A prosthetic wrist is turned by hand and must stay where it is put. Between its two aluminium halves we want a ring that gives steady friction without scoring them.

The forearm side is a flat face, 56 mm across. The hand side is a flange, 57.6 mm across, with a centring step 43.8 mm in diameter and 3.5 mm high that must never touch the forearm's face. A stop pin stands 3 mm out of that face and runs in a groove cut 3 mm deep into the step.

Springs press the halves together with 585 N. The joint should slip at about 3 N m, and must not tip open under 13.8 N m. It is exposed to rain and sweat, and is dry otherwise. We build 50 wrists a year.

Acetal slides on aluminium without lubricant and takes up little water, so the friction should change little in the wet. A plain ring turned from rod and faced on both sides keeps the faces parallel.

The bore is 44 mm, an easy fit on the 43.8 mm step. The outside is 55.5 mm, as far out as the face allows with a little in hand, because radius buys both friction and stiffness. At a mean radius of 24.9 mm, 585 N keeps the joint from tipping open up to 14.6 N m. Slipping at 3 N m needs a coefficient of about 0.2, which I would confirm on the first wrists.

The thickness is 4 mm. That leaves 0.5 mm between step and face, and the same under the stop pin, as room for wear. Pressure is 585 / 899 mm² = 0.65 MPa, so wear should be slow.

The part in FreeCAD (millimetres):

```python
"""Wrist friction ring. Z runs from the elbow's axis toward the hand; the forearm's face is at z = 181, and the ring lies on it."""

import FreeCAD as App
import Part
from FreeCAD import Vector

WRIST_S = (165, 181)
FRICTION_S = 185
FRICTION_D, FRICTION_BORE = 55.5, 44

base = Vector(0, 0, WRIST_S[1])
height = FRICTION_S - WRIST_S[1]

ring = Part.makeCylinder(FRICTION_D / 2, height, base).cut(
    Part.makeCylinder(FRICTION_BORE / 2, height, base)
)

result = ring
Part.show(result)
```
